The rear of a robot's wrist is open, so that a motor can be wired there. This part closes it. Distances run backwards from the wrist's rear face.

- The rear face is a ring, 76 mm outside and 56 mm inside, with four M3 threads on a 66 mm circle.
- A 2 mm rubber gasket lies between, and must close to 1.5 mm and no further.
- Wires loop out of the wrist to 13 mm behind the face.
- The wrist swings about a cross axis 52 mm ahead of the face. A wall of the forearm lies 90 mm from that axis; keep at least 3 mm clear of it.
- Coolant mist and chips, IP65.
- Needed: 400 a year.

Everything about the seat is round, so the cap is turned from 80 mm bar in 6061-T6. At 400 a year it needs no casting pattern.

It is 76 mm across and 18 mm high. The inside is 56 mm wide and 15.5 mm deep, which with the gasket gives the wires 17 mm. The end wall is 2.5 mm.

The side wall is 10 mm thick because the screws go down through it. Below the bevel, their 6 mm counterbores leave 2 mm of metal inside and outside. They stop 3.5 mm above the rim, so a screw with a 5 mm shoulder seats when the gasket is at 1.5 mm.

A 5 mm bevel at the rear edge brings the swinging corner from 81 to 78.7 mm from the cross axis, 11 mm short of the wall. The screw seats are milled, and the cap is painted.

The part in FreeCAD (millimetres):

```python
"""Wrist cap. z runs backwards from its rim, which lies 1.5 mm behind the wrist's rear face."""

import math
import FreeCAD as App
import Part
from FreeCAD import Vector

TAIL_D = 76
TAIL_CAP = 18
CLEARANCE = {3: 3.4, 4: 4.5, 5: 5.5, 6: 6.6}


def ring(d, count, start=0):
    return [(d / 2 * math.cos(a), d / 2 * math.sin(a)) for a in (math.radians(start + 360 * k / count) for k in range(count))]


SEAT = 3.5  # height of the screw seats
TAIL_ROOM = 56
TAIL_SCREWS = ring(66, 4, 45)

blank = Part.makeCylinder(TAIL_D / 2, TAIL_CAP - 5)
blank = blank.fuse(Part.makeCone(TAIL_D / 2, (TAIL_D - 10) / 2, 5, Vector(0, 0, TAIL_CAP - 5))).removeSplitter()
blank = blank.cut(Part.makeCylinder(TAIL_ROOM / 2, TAIL_CAP - 2.5))

cuts = []
for x, y in TAIL_SCREWS:
    sink = Part.makeCylinder(6 / 2, TAIL_CAP - SEAT + 1, Vector(x, y, SEAT))
    drill = Part.makeCylinder(CLEARANCE[4] / 2, SEAT + 2, Vector(x, y, -1))
    cuts += [sink, drill]

result = blank.cut(cuts)
Part.show(result)
```
